The feed wheel of a tape dispenser needs a gripping surface. It pushes dry gummed paper tape, gum side against the wheel, and every turn must feed 177.5 mm.

The wheel's rim is acetal, 21 mm wide and 50.5 mm across in the middle, falling to 50.2 mm at its edges. Six lugs, 4 mm wide and 3 mm long, stand 1 mm proud around its centre line. The surface reaches the tape through a window 24 mm wide in a 1 mm steel plate. From above, a free roller 20 mm wide presses the tape down with 24 N.

Tape is 25 mm wide or more and pulls back with up to 12 N. Strip length depends on this diameter, so it has to run true. 2,000 a year.

To pull 12 N with 24 N of pressure, the surface needs a friction of at least 0.5 on gummed paper. Bare acetal is too slippery for that, so I choose a soft TPE.

The feed per turn sets the diameter: 177.5 / π = 56.5 mm. That leaves about 3 mm of rubber over the rim.

I mould it straight onto the wheel. A stretched-on ring would change diameter with its fit and could creep round. Moulded on, it runs at the size of the tool, and the six lugs key it against turning.

The tyre is 20 mm wide, the same as the roller that presses on it. It is narrower than the narrowest tape and leaves 2 mm each side in the window. The outer edges are rounded by 0.5 mm.

The part in CadQuery (millimetres):

```python
"""Tyre."""

from math import radians
import cadquery as cq

TICK = 7.5
TICK_FEED = 2 * 25.4
WHEEL_TEETH = 63
PINION_TEETH = 17
STEP_UP = WHEEL_TEETH / PINION_TEETH
NIP = round(TICK_FEED / radians(TICK) / STEP_UP**2 * 2, 1) / 2  # radius of the feed wheel's tyre
DRUM_R, DRUM_HALF, TYRE_W, TYRE_LUGS = NIP - 3, 10.5, 20, 6


def drum():
    """The feed wheel's rim, with the lugs that key its tyre."""
    rim = (
        cq.Workplane("XZ")
        .polyline([
            (0, -DRUM_HALF),
            (DRUM_R - 0.15, -DRUM_HALF),
            (DRUM_R, 0),
            (DRUM_R - 0.15, DRUM_HALF),
            (0, DRUM_HALF),
        ])
        .close()
        .revolve(360, (0, 0, 0), (0, 1, 0))
    )
    lugs = cq.Workplane("XY").polarArray(DRUM_R, 0, 360, TYRE_LUGS).box(2, 4, 3)
    return rim.union(lugs)


tyre = (
    cq.Workplane("XY")
    .circle(NIP)
    .extrude(TYRE_W / 2, both=True)
    .edges("%CIRCLE")
    .fillet(0.5)
    .cut(drum())  # moulded onto the wheel, so it runs at this size
)

result = tyre
```
